- Carries the suction cups that lift 60 kg of cartons, at the end of a 2.4 m palletizer arm; its mass slows every move.
- Datum: the wrist's axis, x along the plate.
- 28 cups, 52 mm across, with G1/8 stems: seven at 108 mm pitch in x, four at 120 mm in y. Each pulls up to 66 N.
- Frame above: two feet, 470 mm long, with five M8 screws each at 108 mm pitch, y ±135.
- Two vacuum manifolds on top at x ±245, each with four M6 threads at ±90, ±13 from its middle.
- From below, a fitter must reach six M8 screws on an 80 mm circle, the first on the x axis, a 6 mm pin at x −82.5, and a grease drain at the centre.
- It mustn't overhang an 800 × 600 mm pick.
- 60 a year.

The cup grid needs 700 × 412 mm; the plate is 740 × 430 mm, which keeps a rim round the cups and stays inside the pick.

Aluminium 6061-T6, 8 mm thick, weighs 6.8 kg, where steel would weigh nearly 20 kg. It is stiff enough: the outermost four cups hang 89 mm beyond the feet and pull 264 N, which bends the plate by about 0.05 mm at 5 MPa. The cups thus stay in one plane.

All holes are round and go through, so one laser program cuts everything: 28 of 10.5 mm for the stems, ten of 9 mm for the feet and eight of 6.6 mm for the manifolds. Seven 15 mm holes let a key, a 13 mm screw head or the pin through from below, and a 30 mm hole in the middle opens the way to the drain.

The outer edges and the undersides of the access holes are broken by 0.5 mm on the router, as hands work there. Then the plate is anodised.

The part in build123d (millimetres):

```python
"""Cup plate."""

import math
from build123d import *

CLEAR = {4: 4.5, 5: 5.5, 6: 6.6, 8: 9, 10: 11, 12: 13.5, 16: 17.5}
EDGE_BREAK = 0.5  # on the cut edges that a hand meets, where a plate isn't tumbled


def ring_of(count, circle, start=0.0):
    """Points on a bolt circle."""
    return [(circle / 2 * math.cos(a), circle / 2 * math.sin(a)) for a in (math.radians(start + 360 * k / count) for k in range(count))]


def row_of(count, pitch, middle=0.0):
    return [middle + pitch * (k - (count - 1) / 2) for k in range(count)]


def corners_of(x, y):
    return [(-x, -y), (x, -y), (x, y), (-x, y)]


WRIST_PIN_R = 82.5
TOOL_SCREWS = ring_of(6, 80)
FOOT_SCREW_Y = 135
PLATE_L = 740
PLATE_W = 430
PLATE_T = 8
CUP_PITCH, CUP_ROWS, CUP_HOLE = 108, row_of(4, 120), 10.5
CUPS = [(u, v) for v in CUP_ROWS for u in row_of(7, CUP_PITCH)]
FOOT_SCREWS = row_of(5, CUP_PITCH)
ACCESS_HOLE, DRAIN_HOLE = 15, 30  # for the key and the zero pin, and under the wrist's drain
MANIFOLD_X = 245
MANIFOLD_SCREWS = corners_of(90, 13)


def border(part, end=-1):
    """The outer edges of a plate's top, or with end 0 of its underside."""
    return part.faces().sort_by(Axis.Z)[end].outer_wire().edges()


def mouths(part, d, end=-1):
    """The edges of all holes of one size in a plate's top, or with end 0 in its underside."""
    return part.edges().filter_by(GeomType.CIRCLE).filter_by(lambda edge: math.isclose(2 * edge.radius, d)).group_by(Axis.Z)[end]


ZERO_SLOT_AT = (-WRIST_PIN_R, 0)
PLATE_FOOT_SCREWS = [(u, v) for v in (-FOOT_SCREW_Y, FOOT_SCREW_Y) for u in FOOT_SCREWS]
PLATE_UNIT_SCREWS = [(x + u, v) for x in (-MANIFOLD_X, MANIFOLD_X) for u, v in MANIFOLD_SCREWS]


def cup_plate_outline():
    with BuildSketch() as outline:
        RectangleRounded(PLATE_L, PLATE_W, 3)
        for points, d in ((CUPS, CUP_HOLE), (PLATE_FOOT_SCREWS, CLEAR[8]), (PLATE_UNIT_SCREWS, CLEAR[6]), ([*TOOL_SCREWS, ZERO_SLOT_AT], ACCESS_HOLE), ([(0, 0)], DRAIN_HOLE)):
            with Locations(*points):
                Circle(d / 2, mode=Mode.SUBTRACT)
    return outline.sketch


with BuildPart() as part:
    extrude(cup_plate_outline(), PLATE_T)
    chamfer(border(part) + border(part, 0) + mouths(part, ACCESS_HOLE, 0) + mouths(part, DRAIN_HOLE, 0), EDGE_BREAK)

result = part.part
```
